Each end of a cutting gantry needs a foot that joins two guide blocks to the beam's riser and carries the rack drive, 240 a year. With x outward from the rail's centre and y rearward from the beam's middle, it meets size 30 blocks at y −152 and 290 (M8, 40 square), the riser's M12 at x −15, y 0 and ±90, with 8 mm dowels at ±45, the pinion, 68 across, at (111.8, 80) with M8 on 90 x 160 round it and jack screws M6 at (187.8, 80 ± 18), switches M12 x 1 at (105, −150) and (105, 305), and oil fittings M5 at (70, −60 ± 28), M6 at (80, −115) and tubes at (30, −60 ± 14). Covers bear at x −40 and 213 (M5 at y −160, −20, 320) and y −205 and 360 (M5 at x 20, 80); loads are 2 kN down and 3.2 kN of pinion thrust.

The covers fix the outline at 253 x 565 mm, so thickness and hole types are what remain to choose. I mill it from 6061-T6 plate, 20 mm thick. That offers the riser's M12 screws up to 1.7 diameters of thread and leaves the edges deep enough for M5.

The thrust acts at the rack's teeth, and the beam resists it at the riser, 95 mm further in. The blocks, 442 mm apart, take 3.2 x 95 / 442 = 0.7 kN each sideways, and up to 0.7 kN more as the teeth push apart, which is little for their size.

An 80 mm hole lets the 68 mm pinion through with room to set its mesh. All upright holes go right through, and the cover threads in the edges lie at half thickness. The plate can then be turned over for the other end of the gantry, and one program makes both. The dowel holes are reamed to 7.97 mm with the tolerance of H7, +0.015, and so grip 8 m6 pins by 0.02 to 0.045 mm. They are held within 0.03 mm in position, but that does not yet ensure that both pins enter the riser. Its holes, 8.05 mm and held alike, clear the pins by as little as 0.035 mm, and the errors of both pieces can add up to 0.06. The riser's holes must be reamed to 8.08 mm before it is made.

The part in build123d (millimetres):

```python
"""Foot plate for the right end of the gantry.

x runs outward from the gantry's middle, with the rail's centre at 1250; y runs rearward from the beam's middle, z up from the floor.
"""

import math
from build123d import *

RIGHT = (1, 0, 0)
LEFT = (-1, 0, 0)
REAR = (0, 1, 0)
FRONT = (0, -1, 0)
DOWN = (0, 0, -1)
ON_BASE = (Align.CENTER, Align.CENTER, Align.MIN)
SHEET = 2
CLEAR = {3: 3.4, 4: 4.5, 5: 5.5, 6: 6.6, 8: 9, 10: 11, 12: 13.5, 24: 25}  # ISO 273
DOWEL_TIGHT = 7.97
BLOCK = {30: (45, 6, 60, 97.4, 70, 40, 10), 25: (40, 5.5, 48, 84, 58, 35, 8), 15: (28, 4.3, 34, 61.4, 39.4, 26, 5)}
MODULE = 2
FEED_PER_TURN = 200
PINION_R = FEED_PER_TURN / math.tau
RACK = 24
RACK_TO_PINION = RACK - MODULE + PINION_R
MOTOR_SLOTS = (90, 160)
PINION_WAY = 80
JACK_X = 76
JACK_SCREWS = 36
Y_RAIL_X = 1250
Y_RAIL_Z = 697
Y_RACK_X = 1308
Y_BUFFER_X = 1355
SWITCH = 12
BELLOWS_SCREW_X = (1270, 1330)
SKIN_X = 1465
FOOT_PLATE_X, FOOT_PLATE_Y = (1210, SKIN_X - SHEET), (-205, 360)
FOOT_PLATE_Z = (Y_RAIL_Z + BLOCK[30][0], Y_RAIL_Z + BLOCK[30][0] + 20)
Y_BLOCK_Y, Y_DRIVE, Y_SWITCH_Y = (-152, 290), (Y_RACK_X + RACK_TO_PINION, 80), (-150, 305)
RISER_X = (1210, 1260)
RISER_SCREW_Y = (-90, 0, 90)
RISER_DOWEL_Y = (-45, 45)
HOUSING_SCREW_Y = (-160, -20, 320)
OILER_CASE = (16, 40, 28)
Y_OILER = (1320, -60)
OIL_PORTS = 28
OIL_WAY = 9
Y_OIL_WAY_X = 1280
Y_DRIP = (Y_RACK_X + RACK - MODULE, -115)
EAR = 8


def mid(pair):
    return (pair[0] + pair[1]) / 2


def span(pair):
    return abs(pair[1] - pair[0])


def about(size, middle=0):
    return middle - size / 2, middle + size / 2


def corners(wide, long, middle=(0, 0)):
    return [(x, y) for x in about(wide, middle[0]) for y in about(long, middle[1])]


def at_x(x, points):
    return [(x, y, z) for y, z in points]


def at_y(y, points):
    return [(x, y, z) for x, z in points]


def at_z(z, points):
    return [(x, y, z) for x, y in points]


def facing(points, way, frame=Location()):
    """Places at the points, each with its z along way."""
    return [frame * Plane(p, x_dir=REAR if way[0] else RIGHT, z_dir=way).location for p in points]


def block(x, y, z, mode=Mode.ADD):
    with Locations((mid(x), mid(y), mid(z))):
        Box(span(x), span(y), span(z), mode=mode)


def boss(points, way, d, long, mode=Mode.ADD):
    with Locations(*facing(points, way)):
        Cylinder(d / 2, long, align=ON_BASE, mode=mode)


def drill(points, way, d, deep):
    boss(points, way, d, deep, Mode.SUBTRACT)


Y_DRIVE_AT = Pos(*Y_DRIVE, FOOT_PLATE_Z[1])


def placed(frame, points):
    return [tuple((frame * Pos(*p)).position) for p in points]


def block_holes(size, middles):
    return [p for middle in middles for p in corners(BLOCK[size][5], BLOCK[size][5], middle)]


def ears(case, middle=(0, 0)):
    """Fixing holes of a bought case: two, or four if it is wide."""
    across = about(case[0] - 40, middle[0]) if case[0] > 150 else [middle[0]]
    return [(x, y) for x in across for y in about(case[1] + 2 * EAR, middle[1])]


SLOT_HOLES = at_z(0, corners(*MOTOR_SLOTS))
JACK_HOLES = [(JACK_X, y, 0) for y in about(JACK_SCREWS)]
Y_BLOCK_HOLES = block_holes(30, [(Y_RAIL_X, y) for y in Y_BLOCK_Y])
RISER_HOLES = [(mid(RISER_X), y) for y in RISER_SCREW_Y]
RISER_DOWELS = [(mid(RISER_X), y) for y in RISER_DOWEL_Y]
Y_SWITCH_HOLES = [(Y_BUFFER_X, y, FOOT_PLATE_Z[1]) for y in Y_SWITCH_Y]
Y_BELLOWS_HOLES = [(x, mid(FOOT_PLATE_Z)) for x in BELLOWS_SCREW_X]
HOUSING_HOLES = [(y, mid(FOOT_PLATE_Z)) for y in HOUSING_SCREW_Y]
Y_OIL_WAYS = [(Y_OIL_WAY_X, y) for y in about(OIL_PORTS, Y_OILER[1])]


def drive_seat(frame, thick):
    """Way for the pinion, and threads for a motor plate and its jack block."""
    drill(placed(frame, [(0, 0, 0)]), DOWN, PINION_WAY, thick)
    drill(placed(frame, SLOT_HOLES), DOWN, 8, thick)
    drill(placed(frame, JACK_HOLES), DOWN, 6, thick)


top, thick = FOOT_PLATE_Z[1], span(FOOT_PLATE_Z)
with BuildPart() as plate:  # all upright holes go through, so that it turns over for the left side
    block(FOOT_PLATE_X, FOOT_PLATE_Y, FOOT_PLATE_Z)
    fillet(plate.edges().filter_by(Axis.Z), 3)
    drive_seat(Y_DRIVE_AT, thick)
    drill(at_z(top, Y_BLOCK_HOLES), DOWN, CLEAR[8], thick)
    drill(at_z(top, RISER_HOLES), DOWN, 12, thick)
    drill(at_z(top, RISER_DOWELS), DOWN, DOWEL_TIGHT, thick)
    drill(at_z(top, ears(OILER_CASE, Y_OILER)), DOWN, 5, thick)
    drill(at_z(top, Y_OIL_WAYS), DOWN, OIL_WAY, thick)
    drill([(*Y_DRIP, top)], DOWN, 6, thick)
    drill(Y_SWITCH_HOLES, DOWN, SWITCH, thick)
    for x, way in zip(FOOT_PLATE_X, (RIGHT, LEFT)):
        drill(at_x(x, HOUSING_HOLES), way, 5, 14)
    for y, way in zip(FOOT_PLATE_Y, (REAR, FRONT)):
        drill(at_y(y, Y_BELLOWS_HOLES), way, 5, 14)

result = plate.part
```
